Two upright plates squeeze a layer of packs square. Each plate hangs from arms that travel under cross beams, and this part joins one arm to its linear guide.

Heights are from the floor, lengths from the arm's inner face toward the middle of the belt.

- Above: two guide carriages on one rail, 77.5 mm long each, undersides at 1,488 mm. Each has four M5 threads, 7.5 mm deep, at ±16 mm across and ±18 mm along.
- Arm: 63.5 mm wide, flat against this part's end, held by M8 screws.
- Below: a 16 mm lead screw, centred at 1,400 mm in the same upright plane.
- The packs push at about 1,122 mm and the screw's nut pushes back at 1,400 mm: 0.72 kN in normal use, 1.96 kN at the drive's peak.
- For packs over 310 mm high, the beams are set 50 mm higher, with guides, arms and lead screw. The plates are then hung 50 mm lower on the arms, so the packs still push at about 1,122 mm.
- 360 a year.

Push and nut are 278 mm apart, and 328 mm with the beams raised, so the guide must hold a moment of up to 236 N m, and 643 N m at peak. One carriage would take that badly. Two, set 100 mm apart, turn it into pairs of forces of 2.4 and 6.4 kN.

The block that joins them is 44.45 mm square 6061-T6 bar, sawn to 185 mm, drilled, tapped and anodised. The carriages sit at 50 and 150 mm. The bar's underside lies at 1,443.5 mm, 35 mm above the lead screw.

Eight 5.5 mm holes run right through for M5 x 50 screws from below, which reach 5.5 mm into the carriages. The end face has four M8 threads, 20 mm deep, on a 24 mm square. At peak the two most loaded screws see about 8.6 kN each. The drilled holes end about 3 mm short of the nearest carriage screws, so the two patterns don't meet.

CAD program (CadQuery, mm):

```python
"""Saddle. Takes a hanger's moment to two carriages 100 apart: up to 2.4 kN on each at the drive's rated torque, and 6.4 kN at its peak."""

import math
import cadquery as cq

PITCH = {3: 0.5, 4: 0.7, 5: 0.8, 6: 1, 8: 1.25, 10: 1.5, 12: 1.75, 16: 2, 24: 3}
CLEAR = {3: 3.4, 4: 4.5, 5: 5.5, 6: 6.6, 8: 9, 10: 11, 12: 13.5}
CARRIAGE_H = 30
CARRIAGE_HOLE = (16, 18)
BLOCK_HOLE = 12
BRIDGE_BEAM_Z = 1518
SADDLE = 44.45
SADDLE_L = 185
SADDLE_CARRIAGES = (50, 150)
HANGER_Z = (1058, BRIDGE_BEAM_Z - CARRIAGE_H)
BOTH = (1, -1)


def point_depth(d):
    return d / 2 / math.tan(math.radians(59))


def tap(m, depth):
    """Blind threads, drilled three pitches deeper."""
    core = m - PITCH[m]
    end = depth + 3 * PITCH[m]
    return (
        cq.Workplane("XY")
        .polyline([
            (0, 0),
            (m / 2, 0),
            (m / 2, depth),
            (core / 2, depth),
            (core / 2, end),
            (0, end + point_depth(core)),
        ])
        .close()
        .revolve(360, (0, 0), (0, 1))
    )


CARRIAGE_POINTS = [(a * CARRIAGE_HOLE[0], b * CARRIAGE_HOLE[1]) for a in BOTH for b in BOTH]
SADDLE_POINTS = [(a * BLOCK_HOLE, HANGER_Z[1] - SADDLE / 2 + b * BLOCK_HOLE) for a in BOTH for b in BOTH]
SADDLE_SPOTS = [(x, out + y) for out in SADDLE_CARRIAGES for x, y in CARRIAGE_POINTS]

saddle = (
    cq.Workplane("XY", origin=(0, SADDLE_L / 2, HANGER_Z[1] - SADDLE / 2))
    .box(SADDLE, SADDLE_L, SADDLE)
    .faces(">Z")
    .workplane(origin=(0, 0, HANGER_Z[1]))
    .pushPoints(SADDLE_SPOTS)
    .hole(CLEAR[5])
)
for x, z in SADDLE_POINTS:
    saddle = saddle.cut(tap(8, 20).translate((x, 0, z)))

result = saddle
```
